A cable sleeve runs through the hollow of a robot's upper arm, and is held on the arm's outside, before and after, by two strap saddles. At one of them the saddle has nothing under it: the arm's flat face ends at a deep recess. Design a carrier that suits both places.

Datum is the midpoint between two M8 threads in the face, 84 mm apart. The saddle's line runs parallel to theirs, 70 mm away. The recess begins between 27 and 44 mm from the datum line. The saddle has two M6 screws, 76 mm apart, whose ends reach 6 mm into whatever carries them. Its line must be adjustable by 10 mm each way, to set the slack in the sleeve.

The harness can tug at the saddle with 200 N, away from the arm. Two per robot, so 1,600 a year. The part is exposed to shop dust and oil.

With no metal behind the saddle, its threads have to be in the carrier itself. That sets the thickness: 8 mm of S235 takes an M6 thread right through, with more than the 6 mm that the screws use. Thinner sheet would need weld nuts.

Strength then follows by itself. A 200 N tug at 70 mm is 14 N m. Across the slots 106 mm of width is left, so the stress is about 12 MPa.

The plate is a flat rectangle of 124 × 122 mm, laser cut and not bent. Its width takes in both screw pairs with material at the edges. The M8 screws pass through two slots, 9 mm wide and 44 mm long. From the nominal place the plate can slide 12 mm outward and 24 mm back, so slack is set before the screws are tightened. The corners have a 6 mm radius and the edges are tumbled, since the sleeve moves close by. The same piece, turned round, fits the other place.

CAD program (OpenSCAD, mm):

```openscad
// Clamp plate. The origin is the middle of the face that lies on the arm; the midpoint between the M8 threads is at y = -34, and the saddle sits on top, toward +y.

$fn = 96;
eps = 0.1;

saddle_pitch = 76;

t = 8;
width = 124;
height = 122;
corner_r = 6;
screw_pitch = 84;
slot = [44, 9, -28];  // overall length, width, y of the middle
saddle = [saddle_pitch, 36];  // pitch, y
saddle_screw_d = 6;

module rectangle_rounded(length, width, r) {
    offset(r = r)
        square([length - 2 * r, width - 2 * r], center = true);
}

// A slot along y
module slot_overall(length, width) {
    hull()
        for (s = [-1, 1])
            translate([0, s * (length - width) / 2])
                circle(d = width);
}

module plate() {
    difference() {
        linear_extrude(height = t)
            rectangle_rounded(width, height, corner_r);

        for (s = [-1, 1]) {
            translate([s * screw_pitch / 2, slot[2], -eps])
                linear_extrude(height = t + 2 * eps)
                    slot_overall(slot[0], slot[1]);

            // saddle screws
            translate([s * saddle[0] / 2, saddle[1], -eps])
                cylinder(d = saddle_screw_d, h = t + 2 * eps);
        }
    }
}

plate();
```
